A free-swinging walking robot has both legs on one 9.99 mm shaft, and this block, fixed at the shaft's middle, limits their swing and carries the wiring. From the shaft axis and mid-plane: spacers butt against it 14 mm to either side, and two 6 mm hardened pins, 65 mm long, run parallel to the shaft 20 mm before and behind it. A blow loads each pin's ends with opposite 600 N forces, 14 mm outside the block. On each side a torsion spring's 1.6 mm tang enters 5 mm deep, 18 mm below the axis. A circuit board stands on two M3 studs, 6 mm long, seated 8 mm above the axis: one 6 left and 10 forward, one 6 right and 10 back. A cable clip needs an M3 screw from the rear, 8.5 left and 8 below. The shaft's underside has a flat 8 mm long. One a year, indoors.

The block has to hold three parallel axes true, so the shaft's bore and both pin holes are reamed in one set-up. I mill it from stainless 303; strength alone does not ask for steel. A blow twists each pin with 600 N × 56 mm = 34 N m, which presses the ends of its 28 mm hole with about 43 MPa.

The width of 28 is the distance between the spacers. A depth of 52 leaves 3 mm of wall outside each pin. The top lies 8 above the axis, where the studs seat, and the bottom 22 below, which leaves 4 mm under the tangs' centres.

The pin holes are 6.02, for retaining compound. An M4 set screw from below bears on the shaft's flat, so the block slides on by hand and cannot turn. The tang holes are 1.65 across and 6 deep. The M3 holes clear the three bores by at least 3 mm.

The part in build123d (millimetres):

```python
"""Middle block."""

from build123d import *

LEAD_IN = 0.5
BONDED = 0.02                 # in the reamed hole of a bought pin, for retaining compound
PITCH = {2: 0.4, 3: 0.5, 4: 0.7, 6: 1, 8: 1.25}
M3_DEPTH = 8.5
BEARING_BORE = 10
MIDDLE_W, MIDDLE_DEPTH, MIDDLE_UP, MIDDLE_DOWN = 28, 52, 8, 22
MIDDLE_REAR = MIDDLE_DEPTH / 2
STOP_D = 6
STOP_RADIUS = 20
STOP_SPOTS = [(STOP_RADIUS, 0), (-STOP_RADIUS, 0)]                # (y, z)
TANG_RADIUS = 18
TANG_HOLE_D = 1.65
TANG_HOLE_DEPTH = 6
TETHER_CLIP_X = 8.5
TETHER_CLIP_Z = -8
STANDOFF_Y = 10
DOWN = (Align.CENTER, Align.CENTER, Align.MAX)


def tapped(d, depth):
    """A blind tapped hole at each of the current locations, drilled three pitches deeper."""
    Hole(d / 2, depth)
    Hole((d - PITCH[d]) / 2, depth + 3 * PITCH[d])


def rims(part, d, z, axis=Axis.Z):
    """The round edges of diameter d at z along the axis."""
    return part.edges().filter_by(GeomType.CIRCLE).filter_by(lambda e: abs(2 * e.radius - d) < 1e-3).filter_by_position(axis, z - 1e-3, z + 1e-3)


STANDOFF_SPOTS = [(6, -STANDOFF_Y), (-6, STANDOFF_Y)]

with BuildPart() as block:
    with Locations((0, 0, MIDDLE_UP)):
        Box(MIDDLE_W, MIDDLE_DEPTH, MIDDLE_UP + MIDDLE_DOWN, align=DOWN)
    chamfer(block.edges().filter_by(Axis.X, reverse=True), LEAD_IN)
    with Locations(Rot(0, 90, 0)):
        Hole(BEARING_BORE / 2)
    chamfer(rims(block, BEARING_BORE, -MIDDLE_W / 2, Axis.X) + rims(block, BEARING_BORE, MIDDLE_W / 2, Axis.X), LEAD_IN)
    with Locations(*[Pos(0, *spot) * Rot(0, 90, 0) for spot in STOP_SPOTS]):
        Hole((STOP_D + BONDED) / 2)
    with Locations(*[Pos(side * MIDDLE_W / 2, 0, -TANG_RADIUS) * Rot(0, side * 90, 0) for side in (-1, 1)]):
        Hole(TANG_HOLE_D / 2, TANG_HOLE_DEPTH)
    with Locations(Pos(Z=-MIDDLE_DOWN) * Rot(180, 0, 0)):
        Hole(2, MIDDLE_DOWN)                                  # M4 set screw
    with Locations(Pos(TETHER_CLIP_X, MIDDLE_REAR, TETHER_CLIP_Z) * Rot(-90, 0, 0)):
        tapped(3, M3_DEPTH)
    with Locations((0, 0, MIDDLE_UP)), Locations(*STANDOFF_SPOTS):
        tapped(3, M3_DEPTH)

result = block.part
```
